We need the loose metal disc that makes a tambourine ring. Two identical discs share a pin and strike each other when the instrument is shaken. There are ten in each instrument, so 500,000 a year, and cost matters.

The pin is 1.6 mm thick and stands in the middle of a slot through a 6 mm wooden wall. The slot is 12 mm high along the pin and 44 mm long, with fully rounded ends. The pair should have 3 to 5 mm of play along the pin. The discs must turn freely and, when level, must not rub the slot's ends.

A disc may stand out up to 20 mm from the wall's outer face, which is 3 mm from the pin's centre, and may weigh up to 5 g. It must bear a 90 N outward pull against the pin. Children will touch it, in rooms that are sometimes damp.

Half a million discs a year call for a press tool, and cost favours steel over brass. I use 0.5 mm DC01 strip: pierced, blanked, domed, trimmed, tumbled to take off the burr, and nickel plated against damp.

The height is 4 mm, so a pair fills 8 mm of the slot and has 4 mm of play. At 37 mm across, a level disc clears the rounded slot ends by about 2 mm even when it has shifted on its pin. It stands out 16 mm at most and weighs about 4.4 g.

The dome comes down to a foot ring 29 mm across, and from there the rim flares back by 10 degrees. Placed hollow to hollow, two discs touch on that ring and their edges stay apart.

The 2.6 mm hole leaves 1 mm of slack for turning and tilting. Under 90 N its edge bears 90 / (1.6 × 0.5) = 113 MPa, which this steel carries.

CAD program (CadQuery, mm):

```python
"""Jingle."""

from math import atan2, cos, degrees, radians, sin, tan
import cadquery as cq

JINGLE_D = 37
FOOT_D, FOOT_R = 29, 2
FLARE = 10  # degrees
JINGLE_H, JINGLE_T = 4, 0.5
JINGLE_HOLE = 2.6
CROWN_D = 7  # flat round the hole

crown_z = JINGLE_H - JINGLE_T
slope = 2 * degrees(atan2(crown_z, (FOOT_D - CROWN_D) / 2))


def bend_point(radius, angle):
    """Point on the foot's bend where the sheet runs at the given angle to the horizontal."""
    a = radians(angle)
    return FOOT_D / 2 + radius * sin(a), FOOT_R - radius * cos(a)


def rim_point(bend_end):
    """Where the flare that starts at bend_end meets the jingle's outer diameter."""
    x, z = bend_end
    return JINGLE_D / 2, z + (JINGLE_D / 2 - x) * tan(radians(FLARE))


# where the dome runs into the foot's radius, and where the flare leaves it
blend_under, flare_under = bend_point(FOOT_R, -slope), bend_point(FOOT_R, FLARE)
blend_top, flare_top = bend_point(FOOT_R - JINGLE_T, -slope), bend_point(FOOT_R - JINGLE_T, FLARE)

# dome up, standing on its foot at z = 0
jingle = (
    cq.Workplane("XZ")
    .moveTo(JINGLE_HOLE / 2, crown_z)
    .lineTo(CROWN_D / 2, crown_z)
    .tangentArcPoint(blend_under, relative=False)
    .tangentArcPoint(flare_under, relative=False)
    .lineTo(*rim_point(flare_under))
    .lineTo(*rim_point(flare_top))
    .lineTo(*flare_top)
    .tangentArcPoint(blend_top, relative=False)
    .tangentArcPoint((CROWN_D / 2, JINGLE_H), relative=False)
    .lineTo(JINGLE_HOLE / 2, JINGLE_H)
    .close()
    .revolve(360, (0, 0, 0), (0, 1, 0))
)

result = jingle
```
